An air-cooled aero engine stands on rubber mounts inside a sheet-metal cowling. A baffle on the engine sends the cooling air past the cylinders. The gap round its edge has to be closed without tying the engine to the cowling.

Requirements:

- The baffle is in two halves, each of 1 mm aluminium. Its edge follows the cowling 13 mm inside the outer surface. The cowling's wall is 0.8 mm.
- Each half's edge is about 1 m long. Its window for the air is 100 × 130 mm.
- Leakage below 5% of the window's area.
- The engine sways a few millimetres at every start.
- Cowling panels slide past the edge when they are removed.
- Up to 150 °C, with oil mist.
- Volume: 48 halves a year.

The gap needs a flexible lip, so I use a flat strip of 2 mm silicone sheet bonded to the face of the baffle. Silicone stays soft at 150 °C, where common rubbers harden.

The strip is about 30 mm wide. Of that, 13 mm lies on the baffle as bonding width, and the other 17 mm reaches out towards the cowling and bends when the engine sways.

Its outer edge follows the cowling's section, 5 mm beyond the wall's inner face, so the lip leans on the cowling. If it stopped 0.4 mm short of the wall, panels would slide past without dragging it. With the engine exactly centred, that would leave about 1,000 × 0.4 = 400 mm² of leak beside a 13,000 mm² window, or 3%.

On rubber mounts the engine won't stay centred. Each half stands about 640 mm high, so a shift of 1 mm to one side would open another 640 mm² there: 1,040 mm² in all, or 8%, which misses the 5%. With its 5 mm of lap the lip still touches the cowling after 3 mm of sway, and it is soft enough for the panels to slide over.

I bond the strip to the side of the baffle that the air comes from, with the lip leaning into the air, so that the pressure holds it shut. That is the propeller's side at the front engine and the firewall's side at the rear one.

At its two sharpest corners the cowling turns by about 75°, or 1.3 radians, so the lip's edge is 5 × 1.3 = 6.5 mm longer there than the wall it leans on. Three slits in each, 2 mm wide and 12 mm deep, take up 6 mm of that, and one slit serves the blunt corner between them. The lip then folds without puckering, and the slits' round ends keep it from tearing. Even wide open, the seven slits leak no more than 7 × 2 × 12 = 168 mm², or 1.3%, which is within the 5%.

One louvre in the front cowling's lower panel opens 13 mm ahead of the strip, just where the lip lands. It lets out air that hasn't reached the cylinders yet, through about 1,200 mm², or 9% of a window. I ask that panel's designer to leave this louvre out.

Straight strip would pucker round the cowling's corners, so each half is cut to its curve in one piece. A laser does that from flat sheet with no die, which suits 48 a year. It ends at the centreline, where the baffle's halves meet.

The model, in build123d:

```python
"""Baffle seal."""

import math
from functools import cache
from build123d import *

FIREWALL_X = 1426
BELLY_Z, BELLY_Y, BELLY_BLEND = 635, 235, 30
CHINE_Z, CHINE_Y, CHINE_BLEND = 930, 295, 10
CROWN_Z, CROWN_BLEND = 1280, 58  # the top at both firewalls
COVER_WALL = 0.8
INLET_X = 2170
COWL_X = (FIREWALL_X, 1770, 2068, INLET_X)
COWL_KEEL_Z = (BELLY_Z, BELLY_Z, 765, 1060)
COWL_KEEL_VEE = (0, 0, 26, 34)
COWL_BELLY_Y = (BELLY_Y, BELLY_Y, 236, 226)
COWL_CHINE_Y = (CHINE_Y, CHINE_Y, 285, 238)
COWL_CHINE_Z = (CHINE_Z, CHINE_Z, 1030, 1192)
COWL_CROWN_Z = (CROWN_Z, CROWN_Z, 1385, 1365, 1296)
COWL_SHOULDER_Y = (188, 188, 205, 200)


def bezier(points, t):
    while len(points) > 1:
        points = [a + (b - a) * t for a, b in zip(points, points[1:])]
    return points[0]


def unit(z):
    return z / abs(z)


def blended(corners):
    """The section of a polygon whose corners (u, v, reach) are blended over that reach."""
    points = [complex(u, v) for u, v, _ in corners]
    bends = [[p + unit(points[k - 1] - p) * c[2], p, p + unit(points[(k + 1) % len(points)] - p) * c[2]] for k, (p, c) in enumerate(zip(points, corners))]
    return [run for bend, after in zip(bends, bends[1:] + bends[:1]) for run in (bend, [bend[2], after[0]])]


def both_sides(corners):
    """The corners of the half at u > 0, rising, and their mirror images."""
    return [*corners, *((-u, *rest) for u, *rest in reversed(corners) if u)]


def contour(section, s, wall, point, closed=True):
    """The wire of section(s), a wall's thickness inside the surface. section gives (station, runs); point(u, v, station) lays it in space."""
    (here, runs), (ahead, after), (behind, before) = section(s), section(s + 1e-4), section(s - 1e-4)
    rows = []
    for run, a, b in zip(runs, after, before):
        count, row = {2: 1, 3: 6, 4: 12}[len(run)], []
        for t in (k / count for k in range(count + 1)):
            inward = unit(bezier([q - p for p, q in zip(run, run[1:])], t)) * 1j
            slope = ((bezier(a, t) - bezier(b, t)) / inward).real / (ahead - behind)
            row.append(bezier(run, t) + inward * wall * math.hypot(1, slope))
        rows.append(row)
    edges = []
    for row, following in zip(rows, [*rows[1:], rows[0] if closed else rows[-1][-1:]]):
        ends = [row[-1]] if abs(row[-1] - following[0]) > 0.5 else []  # a sharp corner is closed by a line
        spots = [Vector(point(p.real, p.imag, here)) for p in row[:-1] + ends + following[:1]]
        curve = spots[:len(row)]
        edges.append(Edge.make_line(*curve) if len(row) == 2 else Edge.make_spline(curve, parameters=list(range(len(row)))))
        if ends:
            edges.append(Edge.make_line(*spots[-2:]))
    return Wire(edges)


def cowl_section(u):
    keel = bezier(COWL_KEEL_Z, u)
    return bezier(COWL_X, u), blended(both_sides([
        (0, keel, 25),
        (bezier(COWL_BELLY_Y, u), keel + bezier(COWL_KEEL_VEE, u), bezier((BELLY_BLEND, BELLY_BLEND, 85, 48), u)),
        (bezier(COWL_CHINE_Y, u), bezier(COWL_CHINE_Z, u), bezier((CHINE_BLEND, CHINE_BLEND, 14, 22), u)),
        (bezier(COWL_SHOULDER_Y, u), bezier(COWL_CROWN_Z, u), bezier((CROWN_BLEND, CROWN_BLEND, 200, 62), u))]))


def plan_of(section, s, wall):
    """The face of a lofted body's section, a wall's thickness inside it."""
    face = Face(contour(section, s, wall, lambda u, v, _: (u, v, 0)))
    return face if face.normal_at().Z > 0 else -face


ENGINE_X = 1640
MOUNT_ARM = 26
BAFFLE_X = ENGINE_X + MOUNT_ARM
BAFFLE_THICK = 1
BAFFLE_SEAL = (26, 2)
SEAL_LAP = 5  # the lip leans on the cowling: its edge lies so far beyond the wall's inner face
SEAL_SLIT = (12, 2)  # depth and width
SEAL_SLITS = {2: 3, 4: 1, 6: 3}  # how many at each corner of the cowling, by its run in the section


def cowl_station(x):
    u = 0.5
    for _ in range(60):
        u += (x - bezier(COWL_X, u)) / 1100
    return u


def seal_slits(u):
    """Places on the lip's outer edge, at the cowling's corners; their x points outward."""
    for corner, count in SEAL_SLITS.items():
        run = cowl_section(u)[1][corner]
        for k in range(count):
            t = (k + 0.5) / count
            outward = unit(bezier([q - p for p, q in zip(run, run[1:])], t)) * -1j
            spot = bezier(run, t) + outward * (SEAL_LAP - COVER_WALL)
            yield Pos(spot.real, spot.imag) * Rot(0, 0, math.degrees(math.atan2(outward.imag, outward.real)))


@cache
def make_baffle_seal():
    """Flat, as it is cut; in place its lip bends and leans on the cowling."""
    u = cowl_station(BAFFLE_X + BAFFLE_THICK + BAFFLE_SEAL[1] / 2)
    with BuildPart() as seal:
        with BuildSketch(Plane.XZ):
            add(plan_of(cowl_section, u, COVER_WALL - SEAL_LAP))
            add(plan_of(cowl_section, u, BAFFLE_SEAL[0]), mode=Mode.SUBTRACT)
            with Locations(*seal_slits(u)):
                SlotOverall(2 * SEAL_SLIT[0], SEAL_SLIT[1], mode=Mode.SUBTRACT)
            split(bisect_by=Plane.YZ.offset(0.25))
        extrude(amount=BAFFLE_SEAL[1] / 2, both=True)
    return seal.part


result = make_baffle_seal()
```
